Spray tank of a farm drone, for 10 L of crop chemicals. It hangs between four splayed legs and carries the packs and the pump. Datum: the craft's centre at arm height, x aft, z up, in mm.

- Mounts: vertical M5 bolts at x ±68, y ±161, in rubber bushes with 12.6 mm shanks. Shelves at z -204, washers at z -174, 4 mm of rubber at each.
- Leg clamps: beyond y 182 at z -186, leaning out 22° downward.
- Fixing points, for blind M4 heat-set inserts that take a 6.6 mm hole and reach 9 mm in: battery tray (±88, ±85, -140); pump, facing aft (132, ±31, -207 and -259); flow meter (85 and 117, 148, -224); strap ends (10, ±159, -159), tilted 35° up.
- Filler neck: 92 mm spigot at x -243, z -112. Outlet: 20 mm spigot at x 52, z -325.
- A brace, 20 mm across, crosses at x -68, z -328.
- Packs 3.9 kg, pump 0.5 kg; landings double all weights.
- It must empty fully. Vented; 300 a year.

HDPE withstands crop chemicals, and rotational moulding makes a closed hollow body in one piece with a cheap mould, which suits 300 a year. Blow moulding would need a dearer tool.

The wall is 3 mm, with 8 mm outer edges so that the powder flows and the wall stays even. The floor falls about 24° from the nose to a sump at the outlet, and the lower sides slope in too, so the liquid runs to the outlet. The ledges' level floors may hold back a film, which a draining test must show.

Ledges 22 mm thick reach out to the mounts. Their 12 mm bolt holes are moulded right through with a wall round them, so they stay dry and squeeze the bushes' shanks. Shoulders and buttresses above stiffen the ledges and carry the strap ends.

The twelve fixing points are blind sockets, 6.6 mm across and 10.5 mm deep, closed by the wall. Threaded inserts are set there with heat afterwards, and none can leak. The filler and outlet openings are milled, and their fittings are welded in.

CAD program (CadQuery, mm):

```python
"""Tank."""

import math
import cadquery as cq

LEG_X = 68
TANK_WALL, TANK_R, TANK_BLEND = 3, 8, 3
TANK_DECK, TANK_TAIL, TANK_SIDE, SUMP_Z = -140, 132, 148, -325
TANK_SECTION = [(118, TANK_DECK), (TANK_SIDE, -184), (TANK_SIDE, -240), (25, SUMP_Z)]
TANK_PROFILE = [(-262, TANK_DECK), (110, TANK_DECK), (TANK_TAIL, -185), (TANK_TAIL, -280), (80, SUMP_Z), (25, SUMP_Z), (-262, -197)]
TANK_PLAN = [(-270, 42), (-128, 152), (140, 152)]
LEDGE_X, LEDGE_Y, LEDGE_Z = (-90, 114), 178, (-200, -178)
SHOULDER_X, SHOULDER_SECTION = (-124, 94), [(94, -192), (104, -122), (130, -122), (144, -192)]
BUTTRESS_X, BUTTRESS_KNEE, BUTTRESS_FOOT = 42, (127, -127), (166, -183)  # centres of its rounded edges
FILLER_X, FILLER_R, FILLER_TOP = -243, 64, -112
NECK_HOLE = 92
TANK_BOLT_Y, TANK_BOLT_HOLE = 161, 12
OUTLET_X = 52
OUTLET_HOLE = 20
INSERT_HOLE, INSERT_DEPTH = 6.6, 10.5  # blind sockets, which the wall closes round in the mould
INSERT_HEAD = 1.5
TRAY_SCREWS = [(x, y) for x in (-88, 88) for y in (-85, 85)]
WEB_X = 10
BUCKLE_DOWN = 44
PUMP_AT = (167, 0, -277)
PUMP_FEET = [(y, z) for y in (-31, 31) for z in (18, 70)]
METER_AT = (101, TANK_SIDE + INSERT_HEAD, -224)
METER_SCREWS = (-16, 16)


def both_sides(half):
    """A closed outline from its half at positive first coordinate."""
    return [*half, *[(-a, b) for a, b in reversed(half)]]


SIDES = [cq.Location((WEB_X, 0, 0), (0, 0, 1), turn) for turn in (180, 0)]  # left, right; y outboard
BUTTRESS_SLOPE = math.degrees(math.atan2(BUTTRESS_KNEE[1] - BUTTRESS_FOOT[1], BUTTRESS_FOOT[0] - BUTTRESS_KNEE[0]))
BUCKLES = [side * cq.Location((0, *BUTTRESS_KNEE), (1, 0, 0), -BUTTRESS_SLOPE) * cq.Location((0, BUCKLE_DOWN, TANK_R)) for side in SIDES]
METER = cq.Location(METER_AT, (1, 0, 0), -90)  # z out of the tank's wall, y down
TANK_INSERTS = [
    *[cq.Location((x, y, TANK_DECK)) for x, y in TRAY_SCREWS],
    *[cq.Location((TANK_TAIL, y, PUMP_AT[2] + z), (0, 1, 0), 90) for y, z in PUMP_FEET],
    *[METER * cq.Location((x, 0, -INSERT_HEAD)) for x in METER_SCREWS],
    *BUCKLES,
]


def rounded_block(section, profile, wall, plan=None, inset=TANK_R):
    """What the views along x, y and z have in common, with round edges, less a wall all round."""
    views = []
    for plane, points in (("YZ", section), ("XZ", profile), ("XY", plan)):
        if points:
            view = cq.Workplane(plane).workplane(offset=-400).polyline(points).close()
            if inset:
                view = view.offset2D(-inset, "intersection")
            views.append(view.extrude(800))
    core = views[0]
    for view in views[1:]:
        core = core.intersect(view)
    core = core.solids()
    return core.union(core.shell(TANK_R - wall, kind="arc"))


def creases(solid):
    """The edges at which two faces meet at an angle."""
    edges = []
    for edge in solid.Edges():
        middle = edge.positionAt(0.5)
        normals = [face.normalAt(middle) for face in edge.ancestors(solid, "Face").Faces()]
        if normals[0].getAngle(normals[-1]) > math.radians(2.5):
            edges.append(edge)
    return edges


def insert_room(wall):
    """An insert's socket, with that wall round it."""
    return (
        cq.Workplane("XY")
        .circle(INSERT_HOLE / 2 + wall)
        .extrude(-(INSERT_DEPTH + wall))
        .faces("<Z")
        .edges()
        .fillet(1 + wall)
    )


def tank_body(wall):
    """The tank as a solid, shrunk by wall from its outside."""
    span = lambda x0, x1, lean=0: [(x0, -210), (x1, -210), (x1 - lean, -110), (x0 + lean, -110)]
    belly = rounded_block(both_sides(TANK_SECTION), TANK_PROFILE, wall, [*TANK_PLAN, *[(x, -y) for x, y in reversed(TANK_PLAN)]])
    ledge = rounded_block(both_sides([(LEDGE_Y, z) for z in LEDGE_Z]), span(*LEDGE_X), wall)
    shoulder = rounded_block(SHOULDER_SECTION, span(*SHOULDER_X, 12), wall)
    buttress = rounded_block(
        [BUTTRESS_KNEE, BUTTRESS_FOOT, (BUTTRESS_KNEE[0] - 12, BUTTRESS_FOOT[1]), (BUTTRESS_KNEE[0] - 12, BUTTRESS_KNEE[1] - 6)],
        span(TANK_R - BUTTRESS_X, BUTTRESS_X - TANK_R, 6), wall, inset=0,
    )
    filler_outline = (
        cq.Workplane("XY")
        .polyline(both_sides([(FILLER_R, FILLER_TOP), (FILLER_R + 1, -168), (24, -200)]))
        .close()
        .offset2D(-TANK_R, "intersection")
        .offset2D(TANK_R - wall, "arc")
    )
    half = cq.Sketch().face(filler_outline.val()).push([(-100, -150)]).rect(200, 200, mode="s")
    filler = cq.Workplane("XZ", origin=(FILLER_X, 0, 0)).placeSketch(half).revolve(360, (0, 0, 0), (0, 1, 0))

    body = belly.union(ledge)
    for part in (shoulder, buttress):
        body = body.union(part).union(part.mirror("XZ"))
    body = body.union(filler)
    body = body.newObject(creases(body.val())).fillet(TANK_BLEND + wall)

    # moulded right through the ledge, so that they stay dry
    bolt_holes = (
        cq.Workplane("XY", origin=(0, 0, sum(LEDGE_Z) / 2))
        .rarray(2 * LEG_X, 2 * TANK_BOLT_Y, 2, 2)
        .cylinder(30, TANK_BOLT_HOLE / 2 + wall)
    )
    body = body.cut(bolt_holes)
    room = insert_room(wall).val()
    for place in TANK_INSERTS:
        body = body.cut(cq.Workplane(obj=room.moved(place)))
    return body


outside, inside = tank_body(0), tank_body(TANK_WALL)
neck = cq.Workplane("XY", origin=(FILLER_X, 0, FILLER_TOP)).cylinder(4 * TANK_WALL, NECK_HOLE / 2)
outlet = cq.Workplane("XY", origin=(OUTLET_X, 0, SUMP_Z)).cylinder(4 * TANK_WALL, OUTLET_HOLE / 2)

result = outside.cut(inside).cut(neck).cut(outlet)
```
